A gearmotor has to drive a model-truck wheel that sits well away from it. From the gearbox face, a 4 mm steel shaft stands out 12.5 mm, with a flat that leaves 3.5 mm and begins 3 mm out; a bush 7 mm across stands out 2.5 mm. The wheel has a 12 mm hexagonal socket 6 mm deep, whose floor must lie 47 mm from the gearbox face, and an M4 screw that enters 7.3 mm beyond that floor holds it on. The connecting piece passes up to 0.49 N·m. It also carries 48 N from the wheel, acting 42 mm from the face. It must come off with hand tools and survive dust and grit, and 9,000 are needed a year.

Starting 3 mm from the face clears the bush by 0.5 mm, so the piece is 44 mm long. I make it from 12 mm hexagon bar in brass C360: the bar gives the drive faces, and only the shank has to be turned. It is nickel-plated.

The hexagon is left 7 mm long, 1 mm more than the socket. The shank is 9 mm across. Where the shaft ends inside it, 48 N at 29.5 mm makes about 21 MPa, so strength doesn't set this size. The set screw does: between the 4 mm bore and the outside there are 2.5 mm of wall, or five turns of M3 thread.

That screw sits 4 mm from the end and bears on the shaft's flat. The bore is 11 mm deep and takes 9.5 mm of shaft. At the other end the M4 thread is 10 mm deep, so the wheel screw doesn't bottom.

CAD program (CadQuery, mm):

```python
"""Wheel adapter. Shaft end at z = 0. The set screw bears on the shaft's flat; the hexagon drives the rim."""

from math import cos, radians
import cadquery as cq

STEM_L = 50  # gearbox face, from the pivot of the arm that holds the gearmotor
SHAFT_D = 4
WHEEL_Y = 92  # the wheel's mid-plane, from the same pivot
ADAPTER_GAP = 3  # from the gearbox face
ADAPTER_D = 9  # leaves the set screw five turns of thread, as in an M3 nut
ADAPTER_BORE_L = 11
ADAPTER_HEX_L = 7
ADAPTER_THREAD_L = 10
ADAPTER_PILOTS = ((3.8, 12), (3.3, 12.5))  # drill and depth under the reamed bore and under the M4
DRILL_POINT = 0.3
ADAPTER_CHAMFER = 0.5
SET_SCREW_Z = 4
HEX_AF = 12  # the 12 mm wheel hexagon of model trucks
HUB_Z = (-1, 5, 8)  # outward from the wheel's mid-plane: mouth and floor of its hexagonal socket, seat of its screw
HEX_CORNERS = HEX_AF / cos(radians(30))
ADAPTER_L = WHEEL_Y + HUB_Z[1] - STEM_L - ADAPTER_GAP

shank, corner, face = ADAPTER_D / 2, HEX_CORNERS / 2 + 0.1, HEX_AF / 2 - ADAPTER_CHAMFER
adapter = (
    cq.Workplane("XZ")
    .polyline([(0, 0), (shank - ADAPTER_CHAMFER, 0), (shank, ADAPTER_CHAMFER), (shank, ADAPTER_L - ADAPTER_HEX_L), (corner, ADAPTER_L - ADAPTER_HEX_L),
               (corner, ADAPTER_L - corner + face), (face, ADAPTER_L), (0, ADAPTER_L)])
    .close()
    .revolve(360, (0, 0, 0), (0, 1, 0))
    .intersect(cq.Workplane("XY").polygon(6, HEX_CORNERS).extrude(ADAPTER_L))
)

(drill, drilled), (tap_drill, tap_drilled) = ADAPTER_PILOTS
shaft_bore = (
    cq.Workplane("XZ")
    .polyline([(0, 0), (SHAFT_D / 2 + 0.3, 0), (SHAFT_D / 2, 0.3), (SHAFT_D / 2, ADAPTER_BORE_L), (drill / 2, ADAPTER_BORE_L),
               (drill / 2, drilled), (0, drilled + DRILL_POINT * drill)])
    .close()
    .revolve(360, (0, 0, 0), (0, 1, 0))
)
screw_bore = (
    cq.Workplane("XZ", origin=(0, 0, ADAPTER_L))
    .polyline([(0, 0), (4 / 2, 0), (4 / 2, -ADAPTER_THREAD_L), (tap_drill / 2, -ADAPTER_THREAD_L),
               (tap_drill / 2, -tap_drilled), (0, -tap_drilled - DRILL_POINT * tap_drill)])
    .close()
    .revolve(360, (0, 0, 0), (0, 1, 0))
)
set_screw = cq.Workplane("YZ", origin=(0, 0, SET_SCREW_Z)).circle(3 / 2).extrude(ADAPTER_D)

result = adapter.cut(shaft_bore).cut(screw_bore).cut(set_screw)
```
